- A drone's right outer wing panel needs its underside: it closes the box against twist, and carries the aileron's hinge and servo.
- Datum: trailing edge at the root; x outboard along that edge, y forward.
- Panel: 1,070 mm of span, chord c from 415 to 262.
- Section: flat to 0.78c, then a cubic curve with handles (0.92c, 0) and (0.9995c, 0.012c) to the nose at 0.95 + 0.04c. A nose strip 11 deep backs its front.
- Aileron: x = 402 to the tip, hinge line at y = 56, on a fabric strip.
- Servo frame, on the inside: clear opening 50 × 58 centred at x = 744, y = 146; four 2.2 mm screws on 60 × 46.
- Joiner bolt: M5, head 8.5 across, at x = 217, y = 279, driven from below.
- Torsion 10 N m at the root; rain.
- Yearly need: 40.

This skin is mostly flat, with a curve only over the front fifth. Birch plywood of 0.8 mm is light and, with its grain at 45°, stiff against twist. The laser cuts outline and openings together while the sheet is flat; then the front is steamed over a form.

The openings follow the neighbours. The servo's is 50 × 58 mm with 4 mm corners, the same as its frame, so the frame backs the whole rim. Four 2.6 mm holes let the 2.2 mm screws pass freely. A 12 mm hole takes the joiner bolt's 8.5 mm head and its key.

Toward the nose the skin ends about 6 mm behind the leading edge at the root, where it laps on the strip.

The rear is cut away for the aileron to 0.25 mm ahead of the hinge line. The hinge fabric is bonded to the edge that remains, so that edge is straight, with a 2 mm radius only in the inner corner.

The model, in CadQuery:

```python
"""Right lower skin."""

import math
import cadquery as cq

SEAM = 0.3  # gap between neighbouring shells
SPAN = 3200
WING_Z, WING_TE, ROOT_CHORD = 469, -370, 415
TIP_TE, TIP_CHORD, TIP_CAP = -286, 260, 14
SEAM_X, DIHEDRAL = 516, 2
SKIN = 0.8
NOSE_V, NOSE_RISE = 0.95, 0.04  # the nose lies at v = NOSE_V + NOSE_RISE * chord
LOWER_END = 0.75
CHIN = ((0.78, 0), (0.92, 0), (0.9995, 0.012))  # start and handles of the lower curve, in chords
SPAR_Y = -75
ENGAGED = 205
PLUG_LENGTH = 12
PLUG_NOSE = 4
JOINER_BOLT = ENGAGED - PLUG_NOSE - PLUG_LENGTH / 2
FLAP, HINGE_GAP = 56, 0.25  # skin and surface each end so far from the hinge line
AILERON_LENGTH = 684
BAY_Y = 90
BAY = (50, 58)
BAY_SCREWS = (60, 46)


def tan(degrees):
    return math.tan(math.radians(degrees))


def panel_station(x):
    f = (x - SEAM_X) / (SPAN / 2 - SEAM_X)
    return x, WING_TE + f * (TIP_TE - WING_TE), WING_Z + (x - SEAM_X) * tan(DIHEDRAL), ROOT_CHORD + f * (TIP_CHORD - ROOT_CHORD)


def station_plane(station):
    return cq.Plane(station[:3], (0, 1, 0), (1, 0, 0))


def lower_curve(chord, inset):
    """The lower curve of a section, as four control points from its rear end to the nose."""
    nose = (chord - inset, NOSE_V + NOSE_RISE * chord)
    return [(u * chord - back * inset, v * chord + up * inset) for (u, v), back, up in zip(CHIN, (0, 0.3, 1), (1, 1, 1.1))] + [nose]


def curve_start(points, end):
    """The control points of a Bezier curve's part from 0 to end."""
    start = []
    while points:
        start.append(points[0])
        points = [(a + end * (c - a), b + end * (d - b)) for (a, b), (c, d) in zip(points, points[1:])]
    return start


def closest_parameter(points, target):
    """Where a Bezier curve passes closest to the target."""
    low, high = 0.0, 1.0
    for _ in range(50):
        middle = (low + high) / 2
        (a, b), (u, v) = curve_start(points, middle)[-2:]
        if (u - target[0]) * (u - a) + (v - target[1]) * (v - b) < 0:
            low = middle
        else:
            high = middle
    return (low + high) / 2


def skin_section(station):
    """The outline of the lower skin, flat from the trailing edge to the start of the curve."""
    outer = curve_start(lower_curve(station[3], 0), LOWER_END)
    inside = lower_curve(station[3], SKIN)
    inner = curve_start(inside, closest_parameter(inside, outer[-1]))
    return (
        cq.Workplane(station_plane(station))
        .moveTo(0, 0)
        .lineTo(*outer[0])
        .bezier(outer)
        .lineTo(*inner[-1])
        .bezier(inner[::-1])
        .lineTo(0, SKIN)
        .close()
        .val()
    )


def underside(station, x):
    """The flat underside of the wing; X runs along the trailing edge."""
    origin, beyond = (cq.Vector(*station(k)[:3]) for k in (x, x + 100))
    return cq.Plane(origin, beyond - origin, (beyond - origin).cross(cq.Vector(0, 1, 0)))


PANEL_BASE = underside(panel_station, SEAM_X)
PANEL_ROOT, PANEL_END = SEAM_X + SEAM, SPAN / 2 - TIP_CAP
AILERON_MIDDLE = cq.Vector(*panel_station((SPAN - AILERON_LENGTH) / 2)[:3])
PANEL_HINGE = PANEL_BASE.toLocalCoords(AILERON_MIDDLE) + cq.Vector(0, FLAP, 0)
WEDGE_ENDS = (2, PANEL_HINGE.x - AILERON_LENGTH / 2 - 3)  # along the trailing edge, from the root to the aileron


def panel_skin():
    """The lower skin in the frame of the underside."""
    skin = cq.Solid.makeLoft([skin_section(panel_station(x)) for x in (PANEL_ROOT, PANEL_END)], True)
    # cut-out for the aileron
    length = AILERON_LENGTH + 50
    cutout = (
        cq.Workplane("XY")
        .box(length, 2 * FLAP, 100)
        .edges("|Z")
        .fillet(2)
        .translate((WEDGE_ENDS[1] + length / 2, HINGE_GAP, 0))
    )
    return cq.Workplane(obj=skin.moved(PANEL_BASE.location.inverse)).cut(cutout)


def bay_opening():
    """What a skin loses at a servo"""
    return (
        cq.Workplane("XY")
        .box(*BAY, 4 * SKIN)
        .edges("|Z")
        .fillet(4)
        .union(cq.Workplane("XY").rarray(*BAY_SCREWS, 2, 2).circle(1.3).extrude(2 * SKIN, both=True))
        .translate((0, BAY_Y, 0))
    )


def make_right_lower_skin():
    bolt = PANEL_BASE.toLocalCoords(cq.Vector(SEAM_X + JOINER_BOLT, SPAR_Y, panel_station(SEAM_X + JOINER_BOLT)[2]))
    return (
        panel_skin()
        .cut(bay_opening().translate(PANEL_HINGE))
        .cut(cq.Workplane("XY").circle(6).extrude(3, both=True).translate(bolt))
    )


result = make_right_lower_skin()
```
